The front of a robot's hips needs a visible shell between a removable panel below and a coloured waist above. Heights are from the joint with the panel; depths are forward of the plane where it meets the rear shell.

- Outer surface, continuous with its neighbours: half width 151, 150 and 143 mm, depth 175, 168 and 161 mm at heights 0, 70 and 120.
- The panel's edge is level, 0.5 mm below the joint.
- From (±137, 0) the seam with the skirt curves outward on a 48 mm radius. A 6 mm cord fills it, between shells 5 mm apart.
- The joint with the waist is an arc through height 90 in the middle and 146 at ±142.
- Two separate ribs behind it join it to its neighbours.
- It bears knocks and daily wiping, but no weight from above.
- 100 a year; tooling money is short.

At 100 a year an injection mould can't be paid for, so the shell is vacuum formed from ABS and routed to its outline. ABS takes knocks and wiping. The wall is 3 mm.

The form opens straight to the rear. Near the rim the sides lean in by 5% of the half width over the depth, 0.05 × 150 / 168, or about 2.5°, so the forming leaves its tool. It has no flanges: one turned in at the rear rim would be an undercut, and along the other edges, where one could be formed, the ribs behind do the joining.

The router follows the neighbours. The bottom edge is level and leaves a 1 mm joint to the panel. The sides keep 2.5 mm from the seam's line, measured along the surface, which makes half of the cord's gap. The top follows the waist's arc, also with a 1 mm joint. The cuts at the bottom and the top run in the tool's own direction. The rear rim, where the shell meets its other half, is cut square to it.

The sides are cut square to the surface, on a five-axis router. At the lower corners the surface runs only about 20° off the tool's direction. Shells cut in that direction, 5 mm apart as seen from the front, would lie 5 / sin 20°, or about 15 mm, apart along the surface, and the cord wouldn't fill the seam.

The skirt's designer is asked for the same square cut, 2.5 mm from the seam's line on the other side. With only this edge cut so, the gap at the corners would still be 2.5 + 2.5 / sin 20°, or about 10 mm. The same is asked for the sides of the panel, which would otherwise stand about 5 mm back from this edge at the corner, and for the rear shells, so that the edges meet at the rim.

CAD program (build123d, mm):

```python
"""Hip front. z runs up from the floor, and the joint with the panel is at z = 680; the front looks toward -y, and the rear shell is met in the plane y = -20."""

import math
from bisect import bisect
from functools import cache
from build123d import *

WALL = 3  # formed ABS
SEAM = 0.5  # half of the gap between two shells
LEAN = 0.05  # draft of a formed half at its rim
SKIRT_Y = -20  # skirt, hips and waist are formed in halves that meet in this plane
SKIRT_ROWS = ((16, 0, 249, -268, 284), (60, 0, 255, -275, 290), (100, 0, 254, -275, 288), (160, 0, 241, -269, 272), (285, 0, 208, -250, 234),
              (400, 0, 181, -231, 198), (515, 0, 162, -214, 166), (630, 0, 152, -200, 144), (750, 0, 150, -188, 127), (800, 0, 143, -181, 113),
              (840, 0, 124, -168, 87), (870, 0, 106, -158, 63), (900, 0, 108, -159, 66), (950, 0, 122, -170, 84), (1016, 0, 148, -175, 105))
TORSO_ROWS = ((870, 0, 113, -172, 68), (925, 0, 123, -182, 86), (975, 0, 143, -186, 104), (1030, 0, 168, -183, 119), (1090, 0, 188, -166, 130),
              (1140, 0, 190, -144, 132), (1175, 0, 173, -122, 128), (1200, 0, 141, -99, 121), (1225, 0, 98, -70, 108), (1254, 0, 48, -34, 86))
HEAD_HALF = ((0, 1, 129, -124, 136), (45, 2, 120, -117, 128), (82, 3, 96, -99, 108), (105, 1, 71, -79, 87), (124, 0, 53, -61, 69))
HEAD_ROWS = (*((-r[0], *r[1:]) for r in HEAD_HALF[:0:-1]), *HEAD_HALF)
SKINS = {"skirt": (SKIRT_ROWS, "z", SKIRT_Y, 101, ((0.09, 0), (0.09, 0))),
         "torso": (TORSO_ROWS, "z", 0, 49, ((0.16, 0), (0.2, 0))),
         "head": (HEAD_ROWS, "x", 0, 41, ((0.28, -0.16), (0.08, 0.03)))}
FRONT = -1
PANEL_TOP = 680
SKIRT_TOP = 820
BIB_Z = 770
WAIST_TOP = 1005
PANEL_HALF, ARCH_Z, ARCH_R = 137, 680, 48
BEAD_GAP = 5
FAR = 400  # reaches past any shell


def across(y):
    """The plane at y, drawn in x and z; its normal points to the front."""
    return Plane.XZ.offset(-y)


def through(rows, w):
    """The row at w, on curves that pass through the given rows and never overshoot them."""
    k = min(max(bisect([r[0] for r in rows], w) - 1, 0), len(rows) - 2)
    rate = lambda i: [(b - a) / (rows[i + 1][0] - rows[i][0]) for a, b in zip(rows[i], rows[i + 1])]
    slope = lambda i: [2 * p * q / (p + q) if p * q > 0 else 0 for p, q in zip(rate(max(i - 1, 0)), rate(min(i, len(rows) - 2)))]
    h = rows[k + 1][0] - rows[k][0]
    t = (w - rows[k][0]) / h
    return [(1 + 2 * t) * (1 - t) ** 2 * a + t * (1 - t) ** 2 * h * p + t * t * (3 - 2 * t) * b + t * t * (t - 1) * h * q
            for a, b, p, q in zip(rows[k], rows[k + 1], slope(k), slope(k + 1))]


@cache
def between(rows, w):
    """The same row, faired so that highlights run on without a kink."""
    return [sum(v) / 16 for v in zip(*([share * size for size in through(rows, w + 4 * k)] for k, share in zip(range(-2, 3), (1, 4, 6, 4, 1))))]


def skin_point(name, side, w, turn, depth=0):
    """The point of a skin in the section at w; turn runs from 0 to pi, rim to rim; depth is measured square to the surface."""
    rows, axis, parting, _, shapes = SKINS[name]
    full, sag = shapes[side > 0]

    def outside(w, turn):
        _, middle, half, front, rear = between(rows, w)
        s = math.sin(turn)
        return Vector(middle + half * (math.cos(turn) * (1 - LEAN * s + full * s * s) + sag * (s * half / HEAD_HALF[0][2]) ** 2), parting + s * ((rear if side > 0 else front) - parting), w)

    point, source = outside(w, turn), w
    for _ in range(4 if depth else 0):
        normal = (outside(source, turn + 0.001) - outside(source, turn - 0.001)).cross(outside(source + 2, turn) - outside(source - 2, turn)).normalized() * side
        point, source = outside(source, turn) - normal * depth, w + normal.Z * depth
    y = point.Y if 0 < turn < math.pi else parting
    return Vector(point.X, y, w) if axis == "z" else Vector(w, y, point.X)


@cache
def skin(name, side, depth=0):
    """The front or rear half of a body as one solid, its surface lying depth under the outside."""
    rows, _, _, count, _ = SKINS[name]
    sections = []
    for i in range(count):
        w = rows[0][0] + (rows[-1][0] - rows[0][0]) * i / (count - 1)
        points = [skin_point(name, side, w, math.pi * (k / 16), depth) for k in range(17)]
        sections.append(Wire([Edge.make_spline(points, parameters=list(range(17))), Edge.make_line(points[-1], points[0])]))
    return Solid.make_loft(sections)


@cache
def formed_half(name, side):
    """One half of a skin, hollowed to the wall."""
    rows, axis, parting, _, _ = SKINS[name]
    reach = band(rows[0][0] + 3, rows[-1][0] - 3) if axis == "z" else band(-FAR, FAR, rows[-1][0] - 3)
    with BuildPart() as half:
        add(skin(name, side))
        extrude(across(parting + side * SEAM) * reach, amount=FAR, dir=(0, side, 0), mode=Mode.INTERSECT)
        add(skin(name, side, WALL), mode=Mode.SUBTRACT)
    return half.part


def seam_point(angle):
    """Turn, height and place of a point where the left seam with the skirt lies on the surface; angle runs from 0 at the panel's corner to pi / 2 at the rim."""
    low, high = 0, 1
    for _ in range(32):
        reach = (low + high) / 2
        turn, z = reach * math.cos(angle), ARCH_Z + ARCH_R * reach * math.sin(angle)
        point = skin_point("skirt", FRONT, z, turn)
        seam_x = PANEL_HALF + ARCH_R - math.sqrt(ARCH_R ** 2 - (z - ARCH_Z) ** 2)
        low, high = (reach, high) if point.X > seam_x else (low, reach)
    return turn, z, point


def cord_gap():
    """The gap for the cord in the left seam: as wide as BEAD_GAP along the surface, and square to it. It runs out past the bottom edge and the rim."""
    start, sections = -0.3, []
    for k in range(61):
        angle = start + (math.pi / 2 - start) * k / 60
        turn, z, point = seam_point(angle)
        along = point - seam_point(angle - 0.01)[2]
        out = (skin_point("skirt", FRONT, z + 1, turn) - point).cross(skin_point("skirt", FRONT, z, turn + 0.01) - point).normalized()
        aside = out.cross(along).normalized() * (BEAD_GAP / 2)
        sections.append(Wire.make_polygon([point + aside * way + out * high for way, high in ((1, WALL), (1, -2 * WALL), (-1, -2 * WALL), (-1, WALL))]))
    return Solid.make_loft(sections)


def band(low, high, half=FAR):
    with BuildSketch() as region:
        with Locations((0, (low + high) / 2)):
            Rectangle(2 * half, high - low)
    return region.sketch


def bib(grow):
    """The front of the waist, which dips into the hips."""
    half = between(SKIRT_ROWS, SKIRT_TOP)[2] + 8
    with BuildSketch() as region:
        with BuildLine():
            ThreePointArc((-half, SKIRT_TOP + 6 - grow), (0, BIB_Z - grow), (half, SKIRT_TOP + 6 - grow))
            Polyline((half, SKIRT_TOP + 6 - grow), (FAR, WAIST_TOP), (-FAR, WAIST_TOP), (-half, SKIRT_TOP + 6 - grow))
        make_face()
    return region.sketch


def hip_front_trim():
    with BuildSketch() as trim:
        add(band(PANEL_TOP + SEAM, SKIRT_TOP + 4))
        add(bib(SEAM), mode=Mode.SUBTRACT)
    return trim.sketch


name = "skirt"
side = FRONT
trim = hip_front_trim()

with BuildPart() as shell:
    add(formed_half(name, side))
    extrude(across(SKINS[name][2]) * trim, amount=FAR, dir=(0, side, 0), mode=Mode.INTERSECT)
    gap = cord_gap()
    for cut in (gap, gap.mirror(Plane.YZ)):
        add(cut, mode=Mode.SUBTRACT)
    add(shell.solids().sort_by(SortBy.VOLUME)[-1], mode=Mode.REPLACE)  # drops the corners beyond the gaps, where the skirt lies

result = shell.part
```
